A pipe crawler needs a watertight body for its camera and lamps, good for 1 bar, that swings ±90° in a fork. The origin is on the swing axis, with x along it and z along the line of sight. The fork's cheeks stand 53 mm apart and its base 31.7 mm behind the axis. Pivots enter both sides on the axis: each has an M8 × 1 thread, an O-ring that seals in a Ø8.2 bore from 24.1 to 22.6 mm off centre, and outside it a cone at 30° to the axis. The camera module is 19 × 19 × 11 mm behind a lamp board 44 mm square and 1.6 thick, with a notch of 4 mm radius round each of (±22.5, 0) and every corner rounded to 2.5 mm, whose back lies at z = 26 and which has M2 screws at (17.5, 8.5) and (−17.5, −8.5). A glazed front, 52 × 60 mm, closes it over a flat gasket at z = 29.5, with M2.5 screws at x 0 and ±18, y ±26.5, and at x ±22.5, y 0. Twenty a year.

The shape follows from the swing. A half-round back of 30 mm radius about the axis turns past the fork's base with 1.7 mm to spare, and flat flanks of the same 30 mm keep that gap at ±90°. The body is 52 mm wide, which leaves 0.5 mm at each cheek.

I mill it from solid 6061. One piece leaves only the front and the pivots to seal, and it carries the lamps' heat away.

From the front, a 45 mm square recess 3.5 mm deep forms the ledge for the lamp board. Two bosses stay in it for the side screws of the front. Behind it a 28 mm square room runs back to z = −20, with 5.5 mm corners for the cutter. That leaves space for the module's leads and at least 5.6 mm of wall at the back.

The side walls are 12 mm thick at the pivots, enough for cone, seal bore and thread. The cone opens to Ø10.4, so the O-ring enters without being cut.

CAD program (CadQuery, mm):

```python
"""Camera housing."""

import math
import cadquery as cq

SIDES = (1, -1)
PITCH = {1.6: 0.35, 2: 0.4, 2.5: 0.45, 3: 0.5, 4: 0.7, 5: 0.8, 6: 1, 8: 1, 20: 1.5}  # M8 and M20 are fine threads
RAMP = 30  # degrees to the axis; the slope of the cone that leads each pivot's O-ring into its bore
GASKET_GAP = 0.4


def both(points, axis=1):
    """The points and their mirror images across a centre plane."""
    return [tuple(v * side if i == axis else v for i, v in enumerate(p)) for side in SIDES for p in points]


BOARD_T = 1.6
CAMERA_GAP = 0.5
LENS_RING_T = 2
HOOD_GAP = 1.3
TRUNNION_D = 8
TRUNNION_SEAT_Z = -2.4
TRUNNION_NECK_L = 1.5
NECK_SEAT_D, NECK_CONE_L = 8.2, -TRUNNION_SEAT_Z - CAMERA_GAP
NECK_MOUTH_D = NECK_SEAT_D + 2 * NECK_CONE_L * math.tan(math.radians(RAMP))

LARGE_HEAD_GAP = 26.5
CAMERA_Y = LARGE_HEAD_GAP - CAMERA_GAP
CAMERA_Z = 30
CAMERA_FRONT = 29.5
FRAME_T = 3
PANE_T = 2
LENS_STACK_H = BOARD_T + LENS_RING_T + HOOD_GAP  # from a lamp board's ledge to the glass
LAMP_ROOM, LAMP_LEDGE_X, CAMERA_ROOM, CAMERA_ROOM_X = 45, CAMERA_FRONT + GASKET_GAP + FRAME_T - PANE_T - LENS_STACK_H, 28, -20
FACE_SCREWS = both([(y, 26.5) for y in (-18, 0, 18)]) + both([(22.5, 0)], 0)
LAMP_SCREWS = [(17.5, 8.5), (-17.5, -8.5)]


def drill(points, z, d, depth):
    return cq.Workplane("XY", origin=(0, 0, z)).pushPoints(points).circle(d / 2).extrude(-depth)


def tap(points, z, d, depth):
    """A thread, and its core hole beyond."""
    return drill(points, z, d, depth).union(drill(points, z, d - PITCH[d], depth + 2 * PITCH[d]))


def lamp_room(z):
    half, boss = LAMP_ROOM / 2, 3.5
    return (
        cq.Workplane("XY", origin=(0, 0, z))
        .moveTo(half, boss)
        .threePointArc((half - boss, 0), (half, -boss))
        .lineTo(half, -half)
        .lineTo(-half, -half)
        .lineTo(-half, -boss)
        .threePointArc((boss - half, 0), (-half, boss))
        .lineTo(-half, half)
        .lineTo(half, half)
        .close()
        .extrude(CAMERA_FRONT)
        .edges("|Z")
        .fillet(2.5)
    )


def trunnion_hole(gap):
    seat = gap + TRUNNION_SEAT_Z
    return (
        cq.Workplane("XY")
        .polyline([
            (0, 0),
            (0, TRUNNION_D / 2),
            (seat - TRUNNION_NECK_L, TRUNNION_D / 2),
            (seat - TRUNNION_NECK_L, NECK_SEAT_D / 2),
            (seat, NECK_SEAT_D / 2),
            (seat + NECK_CONE_L, NECK_MOUTH_D / 2),
            (seat + NECK_CONE_L, 0),
        ])
        .close()
        .revolve(360, (0, 0, 0), (1, 0, 0))
    )


camera_room = (
    cq.Workplane("XY", origin=(0, 0, CAMERA_ROOM_X))
    .rect(CAMERA_ROOM, CAMERA_ROOM)
    .extrude(2 * CAMERA_FRONT)
    .edges("|Z")
    .fillet(5.5)
)
trunnion = trunnion_hole(LARGE_HEAD_GAP)

result = (
    cq.Workplane("YZ")
    .moveTo(-CAMERA_Z, 0)
    .threePointArc((0, -CAMERA_Z), (CAMERA_Z, 0))
    .lineTo(CAMERA_Z, CAMERA_FRONT)
    .lineTo(-CAMERA_Z, CAMERA_FRONT)
    .close()
    .extrude(CAMERA_Y, both=True)
    .cut(lamp_room(LAMP_LEDGE_X))
    .cut(camera_room)
    .cut(trunnion)
    .cut(trunnion.mirror("YZ"))
    .cut(tap(FACE_SCREWS, CAMERA_FRONT, 2.5, 7.8))
    .cut(tap(LAMP_SCREWS, LAMP_LEDGE_X, 2, 5.2))
)
```
